Seal between a robot's forearm and the cast cover over a belt, to IP54. There is one such joint on each side of the arm. Coordinates lie in the joint's plane: u forward, v up.

- Edge of both faces: an arc through (270, 100), (440, 98), (621, 49); a nose through (705, 0) to (616, −44); an arc back through (445, 4) to (270, 11); then straight up. Corners are rounded 18 at the rear and 20 at the nose.
- M4 screws at (274, 16), (274, 96), (449, 95), (447, 5), (642, 54) and (642, −54), in Ø12 bosses.
- The cover's flat rim is 7 mm wide. The forearm's narrows to 5 mm beside a motor.
- The gap closes to 0.8 mm.
- Oil mist and dust; the cover comes off for belt changes.
- 400 a year.

With oil mist about, the rubber is NBR. 400 flat pieces a year don't call for a cutting die, so they are cut by laser from sheet.

The sheet is 1 mm thick. Closed to 0.8 it is squeezed by a fifth, enough to take up a milled face.

The piece is a band 6 mm wide along the common edge. That stays inside the cover's 7 mm rim, so the band doesn't hang into the cover's room. Beside the motor it overhangs the forearm's rim by about 1 mm and still seals on the other 5.

Round each screw the band has an eye of Ø11 with a 4.5 mm hole, half a millimetre inside the boss. The eyes at (449, 95) and (642, 54) reach 7.2 and 7.7 mm in from the edge, so they hang past the cover's rim by less than 1 mm, well clear of the belt. The screws thus hold the gasket in place while the cover goes on. Being flat and the same on both faces, one shape serves both sides of the arm.

The model, in CadQuery:

```python
"""Belt cover gasket, flat on z = 0. x points backward, so it is -u of the joint's plane; y is v."""

import cadquery as cq

FORE_LENGTH = 650
CLEAR = {2: 2.4, 3: 3.4, 4: 4.5, 5: 5.5, 6: 6.6, 8: 9, 10: 11, 12: 13.5}
COVER_GASKET = 1
FORE_DRUM_R = 55
COVER_TOP = [(-270, 100), (-440, 98), (-621, 49)]  # the belt case's edges, as arcs through x, y
COVER_BOTTOM = [(-270, 11), (-445, 4), (-616, -44)]
COVER_BOLTS = [(-274, 16), (-274, 96), (-449, 95), (-447, 5), (-642, 54), (-642, -54)]  # x, y
COVER_LUG_R = 6


def belt_case():
    """The outline of the forearm's sides and their covers."""
    return (
        cq.Sketch()
        .arc(*COVER_TOP)
        .arc(COVER_TOP[2], (-FORE_LENGTH - FORE_DRUM_R, 0), COVER_BOTTOM[2])
        .arc(*reversed(COVER_BOTTOM))
        .segment(COVER_BOTTOM[0], COVER_TOP[0])
        .assemble()
        .vertices("not >X")
        .fillet(20)
        .reset()
        .vertices(">X")
        .fillet(18)
        .reset()
    )


def band(shape, wide, bolts, hole=CLEAR[4], thick=COVER_GASKET):
    """A band along an outline, with an eye at each M4 screw."""
    plate = cq.Workplane("XY").placeSketch(shape).extrude(thick)
    window = (
        plate.faces("<Z").wires().toPending().offset2D(-wide).extrude(thick, combine=False)
    )
    eyes = cq.Workplane("XY").pushPoints(bolts).circle(COVER_LUG_R - 0.5).extrude(thick)
    holes = cq.Workplane("XY").pushPoints(bolts).circle(hole / 2).extrude(thick)
    return plate.cut(window).union(eyes).cut(holes)


result = band(belt_case(), 6, COVER_BOLTS)
```
